Six of these set the clamp force on a fuel cell pack, each through a stack of disc springs. 6,000 a year. Origin: the face where screw and springs meet; millimetres.
- Springs: bore 25.4, 28.53 long when set, at 6.67 kN, on a ring 2.5 thick with a bore of 42. The cup's floor is 31.03 from the origin.
- After 2.8 of further pack growth the screw must bottom on that floor, as a stop. The force is then 9 kN.
- On the other side an aluminium plate, 22 thick, starts at 14.55, tapped M16 x 1.5 behind a 17 mm relief, 3.5 deep. A lock nut, 8 thick, goes on outside it.
- Packs vary by 9 either way, and the screw must follow.
- It is set by a hexagon key from outside, at about 24 N m. The springs have to be centred as the screw goes in.

Stepped diameters on one axis and 6,000 a year suit cold heading. I head it in 42CrMo4, roll the thread, harden it to class 10.9 and coat it with zinc flake. Strength is not the issue: 9 kN on the thread's stress area of 167 mm² is about 54 MPa.

The pilot centres the discs, so it is 24.9 in their 25.4 bore, with a 3 mm chamfer to find them. Its length makes the stop: 31.03 less 2.8 is 28.23.

The collar is 33 across and 4 thick, and bears on the eye of the last disc. With the longest pack it still clears the plate by about 1.5.

A 15 mm neck, 3 long, gives the thread somewhere to end. The thread runs on to 56 from the spring face. With the shortest pack that still leaves 10 mm outside the plate, enough for the 8 mm lock nut. The key socket, 8 across flats and 8 deep, is in the outer end.

CAD program (OpenSCAD, mm):

```openscad
// Load screw. M16 x 1.5, cold headed. Its collar, at z = 0, presses a spring stack; its pointed pilot finds the discs and guides them.

$fn = 96;

FINE = 1.5; // pitch of the thread
DISC_FITTED = 3.17;
DISCS = 9;
SPRING_L = DISCS * DISC_FITTED;
THRUST_T = 2.5;
// the pilot only centres the discs, and meets the cup's floor at three quarters of their travel
PILOT_D = 24.9;
LOAD_TRAVEL = 2.8;
PILOT_L = SPRING_L + THRUST_T - LOAD_TRAVEL;
LOAD_D = 16;
LOAD_NECK = 15;
LOAD_THREAD_L = 52;
LOAD_KEY = 8;
LOAD_CHAMFER = 3;
COLLAR_D = 33;
COLLAR_T = 4;
eps = 0.01;

module body() {
    rotate_extrude()
        polygon([
            [0, -PILOT_L],
            [PILOT_D / 2 - LOAD_CHAMFER, -PILOT_L],
            [PILOT_D / 2, -PILOT_L + LOAD_CHAMFER],
            [PILOT_D / 2, 0],
            [COLLAR_D / 2, 0],
            [COLLAR_D / 2, COLLAR_T],
            [LOAD_NECK / 2, COLLAR_T],
            [LOAD_NECK / 2, COLLAR_T + 2 * FINE],
            [LOAD_D / 2, COLLAR_T + 2 * FINE],
            [LOAD_D / 2, COLLAR_T + LOAD_THREAD_L],
            [0, COLLAR_T + LOAD_THREAD_L]
        ]);
}

module key_socket() {
    translate([0, 0, COLLAR_T + LOAD_THREAD_L - LOAD_KEY])
        cylinder(h = LOAD_KEY + eps, r = LOAD_KEY / 2 / cos(30), $fn = 6);
}

difference() {
    body();
    key_socket();
}
```
